In a foot-operated bike lift, two links swing about a fixed steel bush near the pedal end of the base. This part holds that bush up.

- Datum: the bush's axis, horizontal and crosswise, 60 mm above the floor. The bush is 13 mm in diameter and 48 mm long between the shoulders where the links' shims run.
- Below is the base's steel backbone, 50 mm wide, its top 22.5 mm above the floor, with a 5 mm drain hole under the axis.
- A steel foot's upright face lies 10 mm from the axis on the pedal side.
- The lever comes down on the middle of the bush from above, so the top must stay clear.
- Load: 1500 N down and 1370 N toward the pedal; no permanent set at 1.5 times this.
- Wet and muddy use. 2,000 a year.

With only 10 mm to the foot, the post has to be narrow lengthwise and can be wide crosswise. A 15 x 30 x 2 mm tube in S355 does this. It leaves a 2.5 mm groove beside the foot, which one weld bead can fill.

The side load acts 37.5 mm above the backbone: 1370 x 37.5 = 51 N·m on about 700 mm³, or 74 MPa. Direct compression adds 10 MPa. At 1.5 times the load that is 126 MPa.

The post is sawn 35 mm long, and a ball mill cuts a 13 mm saddle 4 mm deep across its top. The saddle locates the bush at the right height for welding and leaves its upper side open for the lever. The 30 mm width leaves 9 mm of bush free at each end, so the weld stays away from the shoulders. The open bottom drains through the backbone's hole.

CAD program (FreeCAD, mm):

```python
"""Pivot post, upright and centred on the origin. The bush's axis runs along y, 20 mm above the origin."""

import FreeCAD as App
import Part
from FreeCAD import Vector

SQUARE_TUBE = (25, 25, 1.5, 2.5)  # the base's feet
FLAT_TUBE = (50, 20, 3, 4.5)  # the base's backbone, or spine; its top wall carries the post's moment
STUB_TUBE = (15, 30, 2, 3)  # pivot post
SQUARE = SQUARE_TUBE[0]
FLAT_H = FLAT_TUBE[1]
A = (-145, 60)
BASE_Z = SQUARE / 2
SPINE_TOP = BASE_Z + FLAT_H / 2
BUSH_D = 13
SADDLE = 4  # depth of the bush's seat in the pivot post
STUB_L = A[1] - BUSH_D / 2 + SADDLE - SPINE_TOP


def rounded_bar(w, h, length, r):
    """A bar along z with rounded corners, centred on the origin."""
    bar = Part.makeBox(w, h, length, Vector(-w / 2, -h / 2, -length / 2))
    corners = [e for e in bar.Edges if abs(e.tangentAt(e.FirstParameter).z) > 0.99]
    return bar.makeFillet(r, corners)


def tube(stock, length):
    """A sawn length, centred on the origin."""
    w, h, wall, r = stock
    outer = rounded_bar(w, h, length, r)
    bore = rounded_bar(w - 2 * wall, h - 2 * wall, length, r - wall)
    return outer.cut(bore)


bush = Part.makeCylinder(
    BUSH_D / 2,
    2 * STUB_TUBE[1],
    Vector(0, -STUB_TUBE[1], STUB_L / 2 - SADDLE + BUSH_D / 2),
    Vector(0, 1, 0),
)
post = tube(STUB_TUBE, STUB_L).cut(bush)

result = post
Part.show(result)
```
